Two motor-driven air capacitors tune a plasma cleaner at 13.56 MHz. Half-round plates on a shaft turn in between fixed plates; this is the fixed plate, the same for both. Positions are from the shaft's axis.

- Carriers: two brass bars, 10 mm in diameter, 24 mm to either side and 28 mm below the axis. Their grooves are 0.7 mm wide with a root of 7 mm.
- Groove pitch: 3.7 mm in one capacitor, 2 mm in the other.
- Turning plates: radius 30 mm, 0.6 mm thick, on a shaft of 12 mm. They swing from above the axis to full mesh below it.
- Air on each side: 1.25 mm at 2.5 kV peak, or 0.4 mm at 250 V.
- Fully meshed, strays aside: at least 280 pF over 32 gaps of 1.25 mm, and 1,650 pF over 60 gaps of 0.4 mm.
- 5,760 a year.

At 5,760 a year a blanking die pays, and one shape for both capacitors needs only one. The strip is half-hard C260, levelled first, because a bow would eat into 0.4 of air. It solders well to the brass bars. Tumbling rounds the edges, where a burr would start a flashover.

- **Thickness 0.6:** it leaves 0.05 on each side in the groove for solder, and the required air at both pitches.
- **Outline 60 × 30:** it covers the turning plates' half circle but for the top 1. Its lower corners reach past that circle to the bars.
- **Forks:** two open slots, 7.1 wide, drop over the bars' 7 mm roots, so a plate goes in from the side.
- **Cut-out of radius 8:** it keeps 2 of air to the shaft, more than between plates.

The overlap is about 1,270 mm². That gives 32 × 0.00885 × 1,270 / 1.25 = 288 pF, and 1,690 pF at the narrow gaps.

The model, in OpenSCAD:

```openscad
// Stator vane. Its two forks straddle the bars. Origin: on the shaft's axis, in the middle of its thickness.

$fn = 96;

SIDES = [-1, 1];
VANE_T = 0.6;
VANE_CORNER = 1;
VANE_PLAY = 0.1;
STATOR_CLEAR = 8;
STATOR_W = 60;
STATOR_TOP = -1;
STATOR_UNDER = -31;
STATOR_BAR = 10;
STATOR_ROOT = 7;
STATOR_OUT = 24;
STATOR_DOWN = 28;

module fork_slot() {
    hull()
        for (y = [0, -STATOR_BAR])
            translate([0, y])
                circle(d = STATOR_ROOT + VANE_PLAY);
}

module outline() {
    offset(r = VANE_CORNER)
        offset(delta = -VANE_CORNER)
            difference() {
                translate([-STATOR_W / 2, STATOR_UNDER])
                    square([STATOR_W, STATOR_TOP - STATOR_UNDER]);
                circle(r = STATOR_CLEAR);
                for (s = SIDES)
                    translate([s * STATOR_OUT, -STATOR_DOWN])
                        fork_slot();
            }
}

module vane() {
    linear_extrude(height = VANE_T, center = true)
        outline();
}

vane();
```
